- Closes the front of a pool robot's shell beneath its carrying handle, lets the cable out and holds the lid shut.
- Coordinates in mm: x from the centre plane, y forward, z up from the floor.
- Shell ledge: plane z = 255.4 − 0.28y. Two 4.2 mm screws come from below at (±104, 140), seat z 220.2.
- Handle: four screw bosses, about 9 mm thick, pass down at (±126, 104) and (±121, 130). Its hand hole lies above and must not feed air or water to the pump below.
- Above the rear edge: the handle and, within 56 mm of the centre plane, the lid's tongue. Their undersides lie 2.8 mm below the surface that the program calls ROOF.
- Cable: a split grommet at (−62, 124, 236) needs a 30 mm hole in a 2 mm panel; its flange is 35 mm. A 29 mm plug passes first.
- Lid latch: a finger 18 mm wide at y 84 to 86 hooks forward under an edge at z 267.5, with about 16 N.
- Outdoors, in chlorinated water.
- Yearly need: 30,000.

Sun and a visible surface call for ASA, injection moulded in a two-plate tool that parts at the lower edge. The general wall is 2.5 mm.

A hump rises to z 270 at the latch. Its slot is 19 x 6 mm, so the 18 mm finger has 0.5 mm on each side and hooks under the 2.5 mm edge.

The cable's seat is a sunk cup, 36 mm wide at the grommet, with a level 2 mm floor. Without the cup, the grommet would sit on a sloping skin. The 30 mm hole passes the plug.

Four tapered holes, about 9.5 mm across at the skin, let the handle's bosses through to the shell, so the lifting load bypasses this cover. Two bosses under the skin take its own screws.

Along the rear edge an upright wall rises to 0.3 mm below the handle and, in the middle, the lid's tongue. It shuts most of the hand hole's water off from the pump's suction. Open ways remain over the wall (85 mm²), beside the latch finger in its slot (72 mm²), round the handle's four bosses (45 mm²) and under the lower edge, which stands 0.2 mm above the shell's ledge for about 440 mm (88 mm²). Together they are about 290 mm², or 7% of the pump's 140 x 30 mm intake, so a little water still gets past the filter and the need is not met in full. To meet it, three kinds of soft rubber piece must be glued to the cover: a thin lip along the wall and out to the cover's sides, which touches the handle and the tongue; a closed pocket under the slot, with room for the latch's hook to swing; and washers of 8 mm bore under the skin, through which the bosses push. The lower edge must be bedded on the shell in neutral-cure silicone.

The model, in FreeCAD:

```python
"""Top cover."""

import math

import FreeCAD as App
import Part
from FreeCAD import Vector

WALL = 2.8  # of the handle and the lid
DRAFT, LEAST_DRAFT = 0.7, 0.55
PILOT = 3.4
BOSS_D = 8.4
SEAT = 2.5  # this cover's wall
BAND_TOP = (200, 0.28)
SHELL_LOW_PLAN = (-164, 135, -164, 173.4, 60, 165.4, 190, 206)
SHELL_TOP, SHELL_TOP_PLAN = (255.4, 0.28), (-114, 123, -116, 149, 60, 154, 174, 186)
SHELL_RIBS, SHELL_RIB_FIRST, SHELL_RIB_PITCH = 7, 2.6, 7.6
HANDLE_PADS = [(s * x, y, z) for x, y, z in ((132, 70, 239.8), (126, 104, 230.3), (121, 130, 232)) for s in (-1, 1)]  # on the shell's ledge
HANDLE_SCREWS = [(x, y) for x, y, _ in HANDLE_PADS]
TOP_COVER_SCREWS = [(-104, 140), (104, 140)]
# The outer surface of handle and lid: sections across it, y and (x, z) from the middle out.
ROOF = [
    (-130, [(0, 295.5), (60, 295.5), (100, 295.5), (125, 295), (142, 294), (158, 291)]),
    (-88, [(0, 290.5), (60, 289.5), (100, 287.5), (125, 285.5), (142, 283.5), (158, 279)]),
    (-45, [(0, 290.5), (60, 287.5), (100, 281.5), (125, 276.5), (142, 272), (158, 265)]),
    (5, [(0, 292.5), (60, 288), (100, 279.5), (125, 271), (141, 262.5), (158, 248)]),
    (55, [(0, 293.5), (60, 288), (100, 277.5), (125, 266), (141, 254), (157, 233)]),
    (102, [(0, 293.5), (60, 289), (100, 279.5), (126, 268), (143, 252), (157, 222)]),
    (150, [(0, 295), (60, 290.5), (100, 281), (124, 268.5), (137, 250), (147, 218)]),
    (204, [(0, 290.5), (60, 284), (95, 272.5), (113, 259), (124, 240), (133, 212)]),
]
GROMMET_AT, GROMMET_Z = (-62, 124), 236
COVER_REAR = [(20, 75.5), (90, 79.5), (200, 99)]  # x, y: the top cover's rear edge
COVER_TOP = 270
COVER_CROWN = 78
COVER_FRONT = 185.6
LATCH_SLOT = (81, 87)
CABLE_D = 10.5
GROMMET = (30, CABLE_D + 0.1, 35)  # hole, bore, flange; the plug passes the hole


def lean(height, draft=DRAFT):
    return abs(height) * math.tan(math.radians(draft))


def polygon(points):
    """A closed wire through the points."""
    return Part.makePolygon([*points, points[0]])


def turned(*outline):
    """A solid of revolution about Z, from (radius, z) corners."""
    face = Part.Face(polygon([Vector(r, 0, z) for r, z in outline]))
    return face.revolve(Vector(0, 0, 0), Vector(0, 0, 1), 360)


def peg(d, z0, z1, draft=DRAFT, at=(0, 0)):
    """A round peg or core pin, d across at z0, that narrows toward z1."""
    pin = turned((0, z0), (d / 2, z0), (d / 2 - lean(z1 - z0, draft), z1), (0, z1))
    return pin.translated(Vector(at[0], at[1], 0))


def frame(x0, x1, y0, y1, z):
    return polygon([Vector(x0, y0, z), Vector(x1, y0, z), Vector(x1, y1, z), Vector(x0, y1, z)])


def block(x0, x1, y0, y1, z0, z1):
    """A block that has its sizes at z0 and narrows toward z1."""
    d = lean(z1 - z0)
    return Part.makeLoft([frame(x0, x1, y0, y1, z0), frame(x0 + d, x1 - d, y0 + d, y1 - d, z1)], True, True)


def drawn_in(corners, by):
    """A polygon's corners, with each side moved inward."""
    points = [Vector(x, y, 0) for x, y in corners]
    sides = list(zip(points, points[1:] + points[:1]))
    inward = math.copysign(1, sum(a.cross(b).z for a, b in sides))
    normals = [Vector(a.y - b.y, b.x - a.x, 0).normalize() * inward for a, b in sides]
    return [p + (m + n) * (by / (1 + m.dot(n))) for p, m, n in zip(points, normals[-1:] + normals, normals)]


def prism(corners, z0, z1, draft):
    """A prism on a polygon that has its corners at z0 and narrows toward z1."""
    base = polygon([Vector(x, y, z0) for x, y in corners])
    end = polygon([p + Vector(0, 0, z1) for p in drawn_in(corners, lean(z1 - z0, draft))])
    return Part.makeLoft([base, end], True, True)


def both(half):
    """A whole outline from its right half."""
    return [*half, *[(-x, y) for x, y in reversed(half) if x]]


def height(level, y):
    return level[0] - level[1] * y


def under(level, lift=0):
    below = Part.makeBox(800, 800, 400, Vector(-400, -400, -400))
    slope = App.Rotation(Vector(1, 0, 0), -math.degrees(math.atan(level[1])))
    return below.transformed(App.Placement(Vector(0, 0, level[0] + lift), slope).toMatrix())


def boss(at, root, tip, floor):
    """A screw boss and its pilot hole, which is cored down to floor."""
    way = math.copysign(1, tip - root)
    mouth = turned((0, tip + way), (PILOT / 2 + 0.5, tip + way), (PILOT / 2 + 0.5, tip), (PILOT / 2, tip - way * 0.5),
                   (PILOT / 2 - lean(tip - floor, LEAST_DRAFT), floor), (0, floor))
    return peg(BOSS_D + 2 * lean(tip - root), root, tip, at=at), mouth.translated(Vector(at[0], at[1], 0))


def bezier(points):
    curve = Part.BezierCurve()
    curve.setPoles(points)
    return curve.toShape()


def plan_wire(plan, level, inset=0):
    """A plan, laid on a sloping plane."""
    rear, xr, yr, wide, middle, xf, yf, front = plan
    rear, wide, front = rear + inset, wide - inset, front - inset
    xr, yr, xf, yf = xr - 0.9 * inset, yr + 0.9 * inset, xf - 0.9 * inset, yf - 0.9 * inset
    back = [(0, rear), (0.7 * xr, rear), (xr, yr), (xr, yr), (wide, (middle + yr) / 2), (wide, middle)]
    nose = [(wide, middle), (wide, (middle + yf) / 2), (xf, yf), (xf, yf), (0.6 * xf, front), (0, front)]
    quarters = [back, nose, [(-x, y) for x, y in nose[::-1]], [(-x, y) for x, y in back[::-1]]]
    return Part.Wire([bezier([Vector(x, y, height(level, y)) for x, y in quarter]) for quarter in quarters])


def blend(a, b, share):
    return tuple(u + (v - u) * share for u, v in zip(a, b))


def shell_wire(share, rise, inset=0):
    return plan_wire(blend(SHELL_LOW_PLAN, SHELL_TOP_PLAN, share), (BAND_TOP[0] + rise, BAND_TOP[1]), inset)


SHELL_H = SHELL_TOP[0] - BAND_TOP[0]


def roof(depth=0):
    """The solid under the roof, or under a skin of that depth."""
    wires = []
    for y, half in ROOF:
        points = [Vector(x * (1 - depth / 175), y, z - depth) for x, z in both(half[::-1])]
        feet = [Vector(p.x, y, 170) for p in (points[-1], points[0])]
        top = Part.BSplineCurve()
        top.interpolate(Points=points, Parameters=[0.0, 1.6, 3.0, 5.0, 8.0, 12.5, 17.0, 20.0, 22.0, 23.4, 25.0])
        wires.append(Part.Wire([top.toShape(), *Part.makePolygon([points[-1], *feet, points[0]]).Edges]))
    return Part.makeLoft(wires, True, False, False, 8)


def pad_z(level, y):
    """A pad stands clear of its sloping ledge."""
    return height(level, y) + 4


def gate_pad(level, front, half, rise):
    """An upright pad on a leaning wall's front edge, where the melt enters."""
    foot = height(level, front)
    return block(-half, half, front - 2.1, front, foot, foot + rise).cut(under(level))


def cover_hull(inset=0):
    """The top cover carries the shell's ribs on under the handle, and rises to the lid's latch."""
    rib = SHELL_RIB_FIRST + (SHELL_RIBS + 1) * SHELL_RIB_PITCH
    ribbed = [(SHELL_H + 1.4, SHELL_H + 0.2), (rib - 2, rib - 1.9), (rib - 1.8, rib + 0.5), (rib + 1, rib + 1), (SHELL_H + 13.6, SHELL_H + 13.6)]
    smooth = [(SHELL_H - 6, SHELL_H - 6), (SHELL_H + 12.5, SHELL_H + 12.5)]
    wires = [shell_wire(share / SHELL_H, rise, 1.15 * inset) for share, rise in (smooth if inset else ribbed)]
    wires.append(shell_wire(COVER_CROWN / SHELL_H, COVER_CROWN - inset, 13 + 0.4 * inset))
    hump = [(60, 70, COVER_TOP), (LATCH_SLOT[1] + 7, 58, COVER_TOP), (146, 30, 233)]  # y, half width, z
    sections = [polygon([Vector(x, y, z) for x, z in both([(half + 34 - inset, top - 34 - inset), (half - inset / 2, top - inset)])])
                for y, half, top in hump]
    rise = Part.makeLoft(sections, True, True).cut(under(BAND_TOP, SHELL_H + 8))
    return Part.makeLoft(wires, True, True).fuse(rise).removeSplitter()


def behind_cover(shift, z0, z1):
    return prism(both([(200, -200), *[(x, y + shift) for x, y in COVER_REAR[::-1]]]), z0, z1, LEAST_DRAFT)


def latch_slot():
    return Part.makeBox(19, LATCH_SLOT[1] - LATCH_SLOT[0], SEAT + 2, Vector(-9.5, LATCH_SLOT[0], COVER_TOP - SEAT - 1))


cable_cup = peg(GROMMET[2] + 7.6, 262, GROMMET_Z - 2, 2, GROMMET_AT)
bosses = [boss(at, height(BAND_TOP, at[1]) + COVER_CROWN - 1, pad_z(SHELL_TOP, at[1]), height(BAND_TOP, at[1]) + COVER_CROWN - 4)
          for at in TOP_COVER_SCREWS]
mid_wall = cover_hull(SEAT / 2)

cover = cover_hull().fuse(gate_pad((SHELL_TOP[0] + 0.2, SHELL_TOP[1]), COVER_FRONT, 2.5, 2.2)).removeSplitter()
cover = cover.fuse(cable_cup.common(mid_wall)).removeSplitter()
rear_wall = behind_cover(2.6, 238, 295).common(block(-141, 141, 60, 110, 238, 295)).common(roof(WALL + 0.3))
cover = cover.fuse(rear_wall).removeSplitter()  # shuts the hand hole off from the pump's suction
cover = cover.cut(cover_hull(SEAT).cut(cable_cup)).cut(behind_cover(0.1, 310, 200)).removeSplitter()
for post, _ in bosses:
    cover = cover.fuse(post.common(mid_wall)).removeSplitter()
for _, hole in bosses:
    cover = cover.cut(hole)
cover = cover.cut(peg(GROMMET[2] + 3.8, 275, GROMMET_Z, 2, GROMMET_AT))
cover = cover.cut(peg(GROMMET[0], GROMMET_Z, GROMMET_Z - 3, 0, GROMMET_AT))
for at in HANDLE_SCREWS[2:]:
    cover = cover.cut(peg(10.4, 270, 230, 1, at))  # pass the handle's bosses
cover = cover.cut(latch_slot()).removeSplitter()

result = cover
Part.show(result)
```
